The forearm of a prosthetic arm has an opening in its back. Its lid should also carry battery and power board, so that everything is plugged in outside the arm.

Datum: middle of the wrist face, level with the arm's back at y = 90, which is 3 mm outside the edge of that face; x across, y towards the elbow, z into the arm. The opening is 54 × 98 mm with 6 mm corners, from y = 8 to 106, in a 2 mm curved wall. M3 inserts in the shell face outward at (±21.5, 18), z = 14, and at (0, 101.2), z = 6.4.

The pack is two 19 mm cells side by side, 68 mm long, 98 g. Its wrap follows the groove between the cells, and leaves it 3 mm deep. A rib of the shell stops its rear end at y = 97; a foam pad 6 mm thick goes at its front, squeezed to 4. The board, 38 × 46 mm, has M2.5 screws at (±15, 49) and (0, 87), with its underside at z = 30.

The arm is worn all day and gets bumped. 100 a year.

Lid, battery sleeve and board posts are one piece of powder-printed PA12, so battery and board lift out on three screws. The lid continues the arm's curved wall, with 0.3 mm of gap all round.

The pack slides into a sleeve shaped to its two cells, with 0.3 mm of clearance and a 1.6 mm wall. The sleeve is closed at the front, where the foam pad sits, and open at the rear. Once the lid is on, the shell's rib closes that end, so the pack needs no strap or clip. Its axis lies at z = 14.5, which puts the sleeve's top at 25.9 mm and leaves about 4 mm under the board.

Three posts, 6.4 mm thick, rise from the sleeve to the board and hold M2.5 inserts.

The lid's own screws stand in 8.4 mm bosses. Their heads are sunk until 4 mm of nylon is left under them, so nothing catches on a sleeve. The rear boss is kept low, because the pack slides in over it. Its top still lies 1.4 mm above the cells' undersides, so it passes through the groove between them. With a square rim it would have only 0.16 mm to spare there, and a pack that lies on the sleeve's floor, 0.3 mm lower, would catch on it. So the rim has a bevel of 1 mm, which leaves such a pack about 0.4 mm.

The model, in build123d:

```python
"""Battery tray, as it lies in the arm. Here y runs towards the fingers, so the brief's y values are negative."""

import functools
import math
from bisect import bisect
from itertools import accumulate
from build123d import *

WRIST_Z = 28
SEAM_GAP = 0.3
FOREARM = [(-160, -44, 44, 0, 70, 2.2, 2.2), (-90, -43, 43, 0, 66.5, 2.3, 2.3), (-46, -39, 40, 0.5, 61, 2.3, 2.3), (-22, -36, 37, 1, 57.5, 2.4, 2.4),
           (-3, -32.7, 33.4, 1.7, 54.4, 2.4, 2.4), (0, -31.6, 32, 3, 53, 2.4, 2.4)]
FOREARM_WALL, BULKHEAD = 2, 6
PANEL_AT = (41.2, -77, 32.6)
PANEL_SLOPE = 3.5
PANEL = (20, 42)
PACK_D, PACK_L, PACK_Y, PACK_Z, PAD = 19, 68, -29, 14.5, (12, 4)
HATCH, HATCH_R, HATCH_SEAT, HATCH_GRIP = (0, -57, 54, 98), 6, 14, 4  # the battery tray is a hatch in the forearm's back
TRAY_WALL, TRAY_BOSS, TRAY_HOLES = 1.6, (8.4, 8), [(-21.5, -18, HATCH_SEAT), (21.5, -18, HATCH_SEAT), (0, -101.2, 6.4)]  # the pack slides in over the third boss
BOSS_BEVEL = 1  # on the third boss's rim, which a pack on the sleeve's floor would catch
POWER_BOARD_AT = (0, -68, 30)
POWER_BOARD_HOLES = [(-15, 19), (15, 19), (0, -19)]
UP = (0, 0, 1)
DOWN = (0, 0, -1)


def belt(discs):
    """The way counter-clockwise round discs (x, y, r), as (start, end, centre, r, sweep) of the arc on each. A negative r is a hollow, 0 a corner."""
    turns = [math.atan2(b[1] - a[1], b[0] - a[0]) - math.acos((a[2] - b[2]) / math.dist(a[:2], b[:2])) for a, b in zip(discs, [*discs[1:], discs[0]])]
    arcs = []
    for (x, y, r), a, b in zip(discs, [turns[-1], *turns], turns):
        sweep = (b - a) % math.tau if r >= 0 else -((a - b) % math.tau)
        arcs.append(((x + r * math.cos(a), y + r * math.sin(a)), (x + r * math.cos(b), y + r * math.sin(b)), (x, y), r, sweep))
    return arcs


def outline(discs):
    arcs, edges = belt([(*d, 0)[:3] for d in discs]), []
    for (start, end, centre, r, sweep), after in zip(arcs, [*arcs[1:], arcs[0]]):
        if abs(r * sweep) > 1e-6:
            edges.append(Edge.make_three_point_arc(start, Vector(centre) + (Vector(start) - Vector(centre)).rotate(Axis.Z, math.degrees(sweep / 2)), end))
        if math.dist(end, after[0]) > 1e-6:
            edges.append(Edge.make_line(end, after[0]))
    return Face(Wire(edges))


def rounded(x, y, w, h, r):
    return [(x + i * (w / 2 - r), y + j * (h / 2 - r), r) for i, j in ((1, 1), (-1, 1), (-1, -1), (1, -1))]


def prism(discs, start, end, plane=Plane.XY, mode=Mode.ADD):
    """Extrudes an outline on a plane, from start to end along its normal."""
    extrude(plane.offset(start) * (discs if isinstance(discs, Face) else outline(discs)), end - start, dir=plane.z_dir, mode=mode)


def block(x, y, z, mode=Mode.ADD):
    prism([(x[0], y[0]), (x[1], y[0]), (x[1], y[1]), (x[0], y[1])], *z, mode=mode)


def turned(profile, at=(0, 0, 0), along=UP, mode=Mode.ADD):
    """Revolves a profile of (radius, height) about an axis."""
    frame = Plane(at, z_dir=along)
    revolve(Face(Wire.make_polygon([frame.from_local_coords((r, 0, z)) for r, z in profile])), Axis(at, along), mode=mode)


def rod(d, at, along, length, mode=Mode.ADD):
    turned([(0, 0), (d / 2, 0), (d / 2, length), (0, length)], at, along, mode)


def hole(d, at, along, depth, lead=0.0, point=False):
    """A hole with a lead-in or countersink of that size a side, ending flat or in a drill's point."""
    mouth = [(d / 2 + lead, 0), (d / 2, lead)] if lead else [(d / 2, 0)]
    turned([(0, 0), *mouth, (d / 2, depth), (0, depth + 0.3 * d * point)], at, along, Mode.SUBTRACT)


def insert_seat(d, at, along, depth=6):
    hole(d + 1, at, along, 4)
    hole(d + 0.2, at, along, depth)


def section(y, x0, x1, z0, z1, above, below, mid):
    """The outline across y: x0 to x1 wide at the height mid, z0 to z1 high."""
    x, half, edges = (x0 + x1) / 2, (x1 - x0) / 2, []
    for high, power in ((z1 - mid, above), (z0 - mid, below)):
        turns = [k * math.pi / 200 for k in range(201)]
        fine = [Vector(x + half * math.copysign(abs(math.cos(t)) ** (2 / power), math.cos(t)), y, mid + high * round(math.sin(t), 12) ** (2 / power)) for t in turns]
        run = [0, *accumulate((b - a).length for a, b in zip(fine, fine[1:]))]
        spots = [(bisect(run, s := run[-1] * k / 14) - 1, s) for k in range(1, 14)]
        points = [fine[0], *(fine[i] + (fine[i + 1] - fine[i]) * ((s - run[i]) / (run[i + 1] - run[i])) for i, s in spots), fine[-1]]
        ways = [Vector(0, 0, way * math.copysign(run[-1] / 14, high)) for way in (1, -1)]
        edges.append(Edge.make_spline(points, ways, parameters=list(range(15)), scale=False))
    return Wire(edges)


def even(rows, count):
    """Rows at even steps, on curves through the given ones that never overshoot them."""
    steps = [math.hypot(b[0] - a[0], max(abs(v - u) for u, v in zip(a[1:5], b[1:5]))) for a, b in zip(rows, rows[1:])]
    rates = [[(v - u) / h for u, v in zip(a, b)] for a, b, h in zip(rows, rows[1:], steps)]
    slopes = [rates[0], *([2 * p * q / (p + q) if p * q > 0 else 0 for p, q in zip(a, b)] for a, b in zip(rates, rates[1:])), rates[-1]]
    out = []
    for i in range(count):
        s, k = i * sum(steps) / (count - 1), 0
        while k < len(steps) - 1 and s > steps[k]:
            s, k = s - steps[k], k + 1
        t, h = s / steps[k], steps[k]
        out.append([(1 + 2 * t) * (1 - t) ** 2 * a + t * (1 - t) ** 2 * h * p + t * t * (3 - 2 * t) * b + t * t * (t - 1) * h * q
                    for a, b, p, q in zip(rows[k], rows[k + 1], slopes[k], slopes[k + 1])])
    return out


def inset(rows, wall):
    """The rows of the room behind a wall."""
    near = [(rows[max(k - 1, 0)], rows[min(k + 1, len(rows) - 1)]) for k in range(len(rows))]
    return [(r[0], *(r[i] + wall * math.hypot(1, (b[i] - a[i]) / (b[0] - a[0])) * (1 if i % 2 else -1) for i in range(1, 5)), *r[5:]) for r, (a, b) in zip(rows, near)]


def centred(rows):
    return [(*r, (r[3] + r[4]) / 2) for r in rows]


def skin(rows, count, plane=Plane.XY):
    return Solid.make_loft([plane * section(*r) for r in even(rows, count)])


def spot(place, *point):
    return [round(v, 4) for v in (place * Pos(*point)).position]


PANEL_PLACE = Location(PANEL_AT, (0, 0, PANEL_SLOPE)) * Rot(0, 90, 0)
PACK_END = PACK_Y - PACK_L


def forearm_room(wall):
    rows = inset(centred(FOREARM[:-1]), wall)
    return [(rows[0][0] - 3, *rows[0][1:]), *rows[1:-1], (-BULKHEAD, *rows[-1][1:])]


@functools.cache
def forearm_wall():
    """Shell and hatch in one."""
    with BuildPart() as room:
        add(skin(forearm_room(FOREARM_WALL), 14))
        prism(rounded(0, 0, PANEL[0] + 4, PANEL[1] + 4, 6), -3.2, 6, Plane(PANEL_PLACE), Mode.SUBTRACT)
    with BuildPart() as wall:
        add(skin(centred(FOREARM), 50))
        add(room.part, mode=Mode.SUBTRACT)
    return wall.part


(x, y, width, length), r = HATCH, PACK_D / 2 + 0.3
front, end = PACK_Y + PAD[1], PACK_END + 4
with BuildPart() as posts:
    for at in TRAY_HOLES[:2]:
        rod(TRAY_BOSS[0], at, DOWN, at[2])
    boss, rear = TRAY_BOSS[0] / 2, TRAY_HOLES[2]
    turned([(0, 0), (boss - BOSS_BEVEL, 0), (boss, BOSS_BEVEL), (boss, rear[2]), (0, rear[2])], rear, DOWN)
    block((1.5 - PACK_D, PACK_D - 1.5), (end, front + TRAY_WALL), (0, PACK_Z))  # the sleeve's bed
    add(skin(forearm_room(FOREARM_WALL / 2), 14), mode=Mode.INTERSECT)
with BuildPart() as tray:
    add(forearm_wall())
    prism(rounded(x, y, width - 2 * SEAM_GAP, length - 2 * SEAM_GAP, HATCH_R - SEAM_GAP), -1, WRIST_Z, mode=Mode.INTERSECT)
    add(posts.part)
    prism([(side * PACK_D / 2, PACK_Z, r + TRAY_WALL) for side in (-1, 1)], -front - TRAY_WALL, -end, Plane.XZ)
    for at in (spot(Pos(POWER_BOARD_AT), *hole_at, 0) for hole_at in POWER_BOARD_HOLES):
        rod(6.4, at, DOWN, at[2] - PACK_Z - 6)
        insert_seat(2.5, at, DOWN, 4.6)
    prism([(side * PACK_D / 2, PACK_Z, r) for side in (-1, 1)], -front, 1 - end, Plane.XZ, Mode.SUBTRACT)
    prism(rounded(0, PACK_Y - 27, 22, 46, 4), PACK_Z, 60, mode=Mode.SUBTRACT)
    for at in TRAY_HOLES:
        hole(3.4, at, DOWN, HATCH_GRIP)
        hole(6.2, Vector(at) - (0, 0, HATCH_GRIP), DOWN, HATCH_SEAT)

result = tray.part
```
